In a drone's outrunner motor, one fixed piece carries the stator and the shaft's bearings. It stands on a bracket whose face is the datum, with a 60.04 mm locating bore 4 mm deep and four M8 threads on a 62 mm square. Two bearings, 52 mm outside and 15 mm wide, lie at 3 to 18 mm and 69 to 84 mm above it. The stator has a 116 mm bore, stands from 34 to 74 mm, and has a 9.8 mm round nib at 60.5 mm radius. Its lead block fills the space beyond 60.5 mm radius from 10 to 28 mm. The propeller pulls or pushes with up to 0.8 kN and reacts with 80 N m. Cooling air must pass through, and a key must reach the four screws once the stator is on. The base may reach 80 °C. 480 are built each year.

Bearings and stator must share one axis. The base is turned from 6061 bar in two chuckings: the first cuts the rim, the upper seat and the 46 mm bore, the second the lower seat and the pilot, once that bore runs true within 0.02 mm. A hub 60 mm across holds both bearings. Between their seats the bore narrows to 46 mm, which gives each outer ring a shoulder and takes thrust both ways.

At 80 °C the aluminium seat grows 52 × 11e-6 × 60 = 0.034 mm more than the steel ring. A light press fit would let go, so the seats are bored to 52.03 mm for bonding.

The stator rests on a 120 mm lip and is bonded to a rim; a notch in the rim takes its nib and the torque. Four curved windows, 23 mm wide, lie above the screws and pass both air and key.

The foot is an 80 mm square, 8 mm thick, with a 60 mm pilot. The square holds the screw heads and saves metal between them.

The part in CadQuery (millimetres):

```python
"""Motor base."""

import math
import cadquery as cq

CLEAR = {3: 3.4, 4: 4.5, 5: 5.5, 6: 6.6, 8: 9, 10: 11, 12: 13.5}
PILOT_D, PILOT_H, BASE_D, BASE_T, HUB_D, BASE_H = 60, 3, 120, 8, 60, 84
BASE_SQUARE, BASE_CORNER = 80, 9
BASE_SCREWS = [(a * 31, b * 31) for a in (-1, 1) for b in (-1, 1)]
BEARING_D = 52
BEARING_W = 15
SHOULDER_D = 46
BEARING_Z, BEARING_BOND = (3, BASE_H - BEARING_W), 0.03  # the outer rings are bonded, as the warm aluminium would let go of them
STACK_FROM = 34
STATOR_BORE = 116
WHEEL_LIP, WHEEL_TO, WHEEL_SLOT, WHEEL_ARC, KEY_D, KEY_R = 3, 56, 23, 50, 10, 60.5

SCREW_R = math.hypot(*BASE_SCREWS[0])


def base_window(height):
    """An arc slot about z, centred on +x."""
    inner, outer = SCREW_R - WHEEL_SLOT / 2, SCREW_R + WHEEL_SLOT / 2
    c, s = math.cos(math.radians(WHEEL_ARC / 2)), math.sin(math.radians(WHEEL_ARC / 2))
    return (
        cq.Workplane("XY")
        .moveTo(outer * c, -outer * s)
        .threePointArc((outer, 0), (outer * c, outer * s))
        .tangentArcPoint((inner * c, inner * s), relative=False)
        .threePointArc((inner, 0), (inner * c, -inner * s))
        .tangentArcPoint((outer * c, -outer * s), relative=False)
        .close()
        .extrude(height)
    )


def base_section():
    seat, bore, lip, wheel = (BEARING_D + BEARING_BOND) / 2, SHOULDER_D / 2, STACK_FROM - WHEEL_LIP, STATOR_BORE / 2 - 0.03
    return [(seat + 0.5, -PILOT_H), (PILOT_D / 2 - 0.5, -PILOT_H), (PILOT_D / 2, 0.5 - PILOT_H), (PILOT_D / 2, 0), (BASE_D / 2, 0), (BASE_D / 2, BASE_T), (HUB_D / 2, BASE_T), (HUB_D / 2, lip),
            (BASE_D / 2, lip), (BASE_D / 2, STACK_FROM), (wheel, STACK_FROM), (wheel, WHEEL_TO - 1), (wheel - 1, WHEEL_TO), (HUB_D / 2, WHEEL_TO), (HUB_D / 2, BASE_H - 0.5), (HUB_D / 2 - 0.5, BASE_H),
            (seat + 0.5, BASE_H), (seat, BASE_H - 0.5), (seat, BEARING_Z[1]), (bore, BEARING_Z[1]), (bore, BEARING_Z[0] + BEARING_W), (seat, BEARING_Z[0] + BEARING_W), (seat, 0.5 - PILOT_H)]


def base_flange():
    return cq.Workplane("XY").rect(BASE_SQUARE, BASE_SQUARE).extrude(BASE_T).edges("|Z").fillet(BASE_CORNER)


lip = STACK_FROM - WHEEL_LIP
base = cq.Workplane("XZ").polyline(base_section()).close().revolve(360, (0, 0), (0, 1))
base = base.cut(cq.Workplane("XY").circle(BASE_D).extrude(BASE_T).cut(base_flange()))

window = base_window(WHEEL_TO - lip).translate((0, 0, lip))
for n in range(4):
    base = base.cut(window.rotate((0, 0, 0), (0, 0, 1), 45 + 90 * n))

base = base.cut(cq.Workplane("XY", origin=(KEY_R, 0, lip)).circle(KEY_D / 2).extrude(WHEEL_TO - lip))
base = base.cut(cq.Workplane("XY").pushPoints(BASE_SCREWS).circle(CLEAR[8] / 2).extrude(BASE_T))

result = base
```
